Design the support under a chiller's hot-gas valve. The valve weighs 0.38 kg and is brazed into a pipe that runs well above the floor sheet; it clicks open and shut all day.

Take the sheet's top face as z 0, with the valve's middle at x 0, y 0 and the pipe along y. The valve's flat underside is at z 22 and measures 22 × 32, the longer side along y. It has two tapped M4 holes, 9 deep, at y ±10. The sheet is 2 thick and has matching 4.5 holes, and M4 × 30 screws come up from below. The gas reaches about 80 °C. We build 1,500 chillers a year.

All that's asked is a stiff 22 of height that doesn't creep under warm, clamped screws. That rules out plastic, and a folded bracket would only add spring under a valve that hammers.

So it's a solid block of aluminium 6061-T6. I saw it from 30 × 40 flat bar, which leaves the bar's own surfaces on four sides, and the saw cut sets the only height that matters. The footprint stands out 4 all round the valve's underside.

Two plain holes of 4.5 at y ±10 let the screws pass. Sheet and block take up 24 of the 30 mm screw, so 6 engage in the valve and don't reach the bottom of its 9 mm holes. Tumbling takes off the burrs, which would otherwise tilt the valve and strain its brazed pipe.

The model, in CadQuery:

```python
"""Valve block."""

import cadquery as cq

FLOOR = 80
VALVE_X = 612
LOW_RUN = 116
SOLENOID_Y = -35
VALVE_SCREWS = [(VALVE_X, SOLENOID_Y + y) for y in (-10, 10)]
SOLENOID_BODY = 14
VALVE_BLOCK = (30, 40, LOW_RUN - SOLENOID_BODY - FLOOR)

result = (
    cq.Workplane("XY")
    .box(*VALVE_BLOCK, centered=(True, True, False))
    .faces(">Z")
    .workplane(origin=(0, 0, 0))
    .pushPoints([(0, y - SOLENOID_Y) for _, y in VALVE_SCREWS])
    .hole(2 * 2.25)
)
```
